At the end of a boom, a 2.3 m grain probe hangs between two of these parts and swings freely to stay plumb. They stand on a plate, 150 mm wide, whose front face is 203 mm behind the swing axis. The plate reaches from 42 mm below that axis to 50 mm above.

On each side an M12 bolt clamps a bearing journal against the part's outer face, 62 mm from the centre plane. When the boom is raised, a 94 mm wide portion of the probe's head swings in between the two. Its wider portion rises to 40 mm below the swing axis, about 140 mm back. With 2.0 kN upward and 300 N sideways at the probe's tip, one journal takes 5.9 kN vertically. Outdoor service; 160 a year.

Seen from the plate, this is a 203 mm cantilever with 5.9 kN at its end, or 1.2 kN m. A 12 mm S355 plate, 77 mm high, carries it at about 101 MPa; the sideways force adds 33 MPa at most.

The thickness also suits the gap: the inner faces end up 100 mm apart and leave 3 mm on each side of the swinging head. The lower edge is 32 mm below the axis, which keeps 8 mm from the head's wider part when that has swung fully in. The height lost there is made up above, where the edge is 45 mm from the axis.

The nose reaches 34 mm past the axis and has 28 mm corners. I laser cut the outline and tap the two M12 holes in line after both pieces are welded, so the journals share one axis. Tapping the plate itself lets the bolt clamp the journal from outside, with a thin nut to lock it.

The model, in build123d:

```python
"""Fork ear."""

from build123d import *

INNER_HEAD = 2325
REACH = 2540
HEAD_T = 12
FORK_T = 12
FORK_UP = 45
FORK_DOWN = 32
FORK_NOSE = 34


def outline(*corners):
    """A face through corners (x, y), or (x, y, radius) where they are rounded."""
    with BuildSketch() as shape:
        Polygon(*[corner[:2] for corner in corners], align=None)
        for x, y, *radius in corners:
            if radius:
                fillet(shape.vertices().sort_by_distance((x, y, 0))[0], radius[0])
    return shape.sketch


root = INNER_HEAD + HEAD_T - REACH
with BuildPart() as ear:
    extrude(outline((root, -FORK_DOWN), (FORK_NOSE, -FORK_DOWN, 28), (FORK_NOSE, FORK_UP, 28), (root, FORK_UP)), amount=FORK_T)
    Hole(12 / 2)  # M12

result = ear.part
```
